- The right shoe sole of a running robot. It cushions landings and grips asphalt, wet or dry.
- Datum: the ankle's centre, 70 mm above the ground.
- It is fixed to a metal foot plate 7 mm thick, whose underside is 45 mm below the datum. The plate reaches from 76 mm behind to 122 mm ahead; it is 48 mm wide at the heel and about 64 at the ball of the foot.
- Two M5 countersunk screws enter the plate from below, on its centre line, 28.5 and 46 mm behind the datum. A hex key must reach them with the sole in place.
- Load: 1,200 N at each landing, for an hour's run.
- Sole and plate are replaced together when worn.
- Volume: 50 a year, plus spares. Only a simple mould can be afforded.

Cushioning needs depth, and the brief leaves 25 mm between plate and ground. All of it is foam. Arch and toe stand clear of the ground, so of the plate's roughly 9,900 mm² only about 3,100 over the forefoot and 1,600 over the heel carry at first. A landing on both presses the foam there with 0.26 MPa, on the forefoot alone with 0.39 and on the heel alone with 0.75; the foam must be chosen for the last.

The plate lies in a pocket with 0.3 mm of room and is bonded there, so the foam rim helps to hold it sideways. The sole is about 230 mm long and 90 wide, which gives a border round the plate. The toe curves up for rolling off, and an arch about 7 mm high separates forefoot from heel.

It is pressed in a two-part mould that parts along the tread. The shape follows from that: side walls lean inward towards the top, and the pocket widens upward, so both release in one straight pull; only at a shallow notch ahead of the heel must the foam give. The two screw wells narrow from 13 mm at the plate towards the tread for the same reason, and remain wide enough for the key.

The part in CadQuery (millimetres):

```python
"""Right sole."""

import math
from itertools import accumulate
import cadquery as cq

ANKLE_HEIGHT = 70
SEAM = 0.3


def outline(workplane, *corners):
    """Draws a closed wire through corners (u, v) or (u, v, radius)."""
    points = [cq.Vector(c[0], c[1]) for c in corners]
    for k, (here, corner) in enumerate(zip(points, corners)):
        back, on = (points[k - 1] - here).normalized(), (points[(k + 1) % len(points)] - here).normalized()
        radius, half = corner[2] if len(corner) > 2 else 0, back.getAngle(on) / 2
        reach = radius / math.tan(half)
        start, end = here + back * reach, here + on * reach
        workplane = workplane.lineTo(start.x, start.y) if k else workplane.moveTo(start.x, start.y)
        if radius:
            middle = here + (back + on).normalized() * (radius / math.sin(half) - radius)
            workplane = workplane.threePointArc((middle.x, middle.y), (end.x, end.y))
    return workplane.close()


def both_sides(*corners):
    """The corners of one half, and their mirror images about u = 0."""
    return [*corners, *[(-c[0], *c[1:]) for c in reversed(corners)]]


HEEL_BLOCK_Y = 22.5
HEEL_BLOCK_END = 52
FOOT_UNDER = -45
HEEL_BLOCK_SCREWS = [(0, y) for y in (HEEL_BLOCK_Y + 6, HEEL_BLOCK_END - 6)]
SOLE_EDGE = ((0, 90), (24, 82), (34, 56), (33, 13), (38, -32), (44, -72), (36, -112), (16, -135), (-6, -140), (-28, -128), (-42, -92), (-42, -60), (-33, -17), (-32, 18),
             (-34, 56), (-24, 82))
SOLE_TREAD = ((-152, -56), (-97, -ANKLE_HEIGHT, 150), (-20, -ANKLE_HEIGHT, 20), (6, -62, 25), (32, -ANKLE_HEIGHT, 20), (76, -ANKLE_HEIGHT, 30), (103, -62))
SOLE_RIM = ((103, -27), (53, -30, 80), (-12, -39, 80), (-152, -41))
SOLE_PODS = ((-160, -75), (-160, -58), (-70, -57, 60), (-36, -53, 20), (-4, -66), (-16, -50, 3), (24, -38, 40), (60, -46, 40), (110, -42), (110, -75))


def sole_outline(z, inset):
    """The shoe's outline at a height, drawn in from its widest."""
    middle, half_length, half_width = -25, 115, 43
    points = [cq.Vector(x * (1 - inset / half_width), middle + (y - middle) * (1 - inset / half_length), z) for x, y in SOLE_EDGE]
    parameters = list(accumulate([0, *(math.dist(a, b) for a, b in zip(SOLE_EDGE, SOLE_EDGE[1:] + SOLE_EDGE[:1]))]))
    return cq.Wire.assembleEdges([cq.Edge.makeSpline(points, periodic=True, parameters=parameters)])


FOOT_OUTLINE = both_sides((24, 76, 20), (24, -20, 60), (32, -76, 40), (22, -122, 20))


def make_left_sole():
    body = cq.Solid.makeLoft([sole_outline(-ANKLE_HEIGHT - 1, 0), sole_outline(-52, 1), sole_outline(-48, 3), sole_outline(-22, 7)], True)
    flare = cq.Solid.makeLoft([sole_outline(-ANKLE_HEIGHT - 2, -1.5), sole_outline(-36, 0.5)], True)
    side = cq.Workplane("YZ", origin=(-60, 0, 0))
    pods = outline(side, *SOLE_PODS).extrude(120)
    profile = outline(cq.Workplane("YZ", origin=(-60, 0, 0)), *SOLE_TREAD, *SOLE_RIM).extrude(120)
    under = cq.Workplane("XY", origin=(0, 0, FOOT_UNDER))
    foot = outline(under, *FOOT_OUTLINE).offset2D(SEAM).extrude(20, taper=-2)
    well = cq.Solid.makeCone(13 / 2, 11.5 / 2, 30, cq.Vector(0, 0, 0), cq.Vector(0, 0, -1))
    wells = (
        cq.Workplane("XY", origin=(0, 0, FOOT_UNDER))
        .pushPoints(HEEL_BLOCK_SCREWS)
        .eachpoint(lambda place: well.moved(place))
    )
    return (
        cq.Workplane(obj=body)
        .union(cq.Workplane(obj=flare).intersect(pods))  # forefoot and heel stand out from the side wall
        .intersect(profile)
        .cut(foot)
        .cut(wells)  # a worn sole is unscrewed with its plate
    )


result = make_left_sole().mirror("YZ")
```
